Three brass plates of a tiny gearbox have to be held apart and together by two of these, at opposite corners, 5.2 mm from the centre. From the front plate's outer face, the plates lie at 0 to 0.9, 5.2 to 6.0 and 8.4 to 9.2 mm. Each has a 1.6 mm hole for the part, and on the two outermost faces the hole is countersunk to 2.3 mm. On the middle plate's rear face a lead-in opens it to 1.8 mm. A loose spacer sleeve, 1.65 mm in the bore, already fills the gap between front and middle plates. Other parts bolt flat against both outer faces, so nothing may stand out there. Between middle and rear plates a gear wheel turns 1.9 mm from the part's axis. The train's reaction pushes each one sideways with 18 N at worst. The gearbox isn't opened again, and 100,000 parts are needed a year.

Nothing may stand out at either end and the gearbox stays shut, so the ends can be spread into the countersinks instead of taking nuts or screws. That needs a ductile metal, and I turn the part from C260 brass bar.

The stem is 1.58 mm, a slip fit in the 1.6 mm holes and through the sleeve. Once staked it is 9.2 mm long, flush with both outer faces, and each end fills its cone out to 2.3 mm.

Only the rear gap still needs a distance piece, so a collar is left on the stem from 6.0 to 8.4 mm. At 2.7 mm across it gives the rear plate a shoulder of 0.55 mm and the middle plate one of 0.45 mm, and stays 0.55 mm clear of the wheel. Shear is no concern: 18 N over 1.96 mm² is 9 MPa. Bending counts for more: across the 4.3 mm front gap, even with only one end held upright, 18 N makes 77 N mm, and over the stem's 0.387 mm³ that is 200 MPa. Annealed C260 would yield at that, so the bar is eighth-hard, which yields at about 275 MPa and is still ductile enough to spread.

CAD program (FreeCAD, mm):

```python
"""Post. Before staking, each end has a lead-in, and is longer by the metal that will fill its countersink."""

import math
import FreeCAD as App
import Part
from FreeCAD import Vector

LEAD_IN = 0.3
BOX_L = 9.2
PLATE_T = 0.8
MIDDLE_AT = 5.2
POST_D = 2.7
STEM_D = 1.58
STEM_HOLE = 1.6
STAKE_D = 2.3
MIDDLE_BACK, REAR_AT = MIDDLE_AT + PLATE_T, BOX_L - PLATE_T


def stake_cone(z, way):
    """The countersink that a post's end is spread into; its mouth lies at z, and way points into the plate."""
    return Part.makeCone(STAKE_D / 2, STEM_HOLE / 2, (STAKE_D - STEM_HOLE) / 2, Vector(0, 0, z), Vector(0, 0, way))


staked = True

chamfer_loss = math.pi * (STEM_D - 2 * LEAD_IN / 3) * LEAD_IN ** 2 / 2
spare = 0 if staked else (stake_cone(0, 1).Volume + chamfer_loss) / (math.pi * STEM_D ** 2 / 4) - (STAKE_D - STEM_HOLE) / 2
post = Part.makeCylinder(STEM_D / 2, BOX_L + 2 * spare, Vector(0, 0, -spare))
if staked:
    post = post.multiFuse([stake_cone(0, 1), stake_cone(BOX_L, -1)])
else:
    post = post.makeChamfer(LEAD_IN, [e for e in post.Edges if isinstance(e.Curve, Part.Circle)])
middle = Part.makeCylinder(POST_D / 2, REAR_AT - MIDDLE_BACK, Vector(0, 0, MIDDLE_BACK))

result = post.fuse(middle).removeSplitter()
Part.show(result)
```
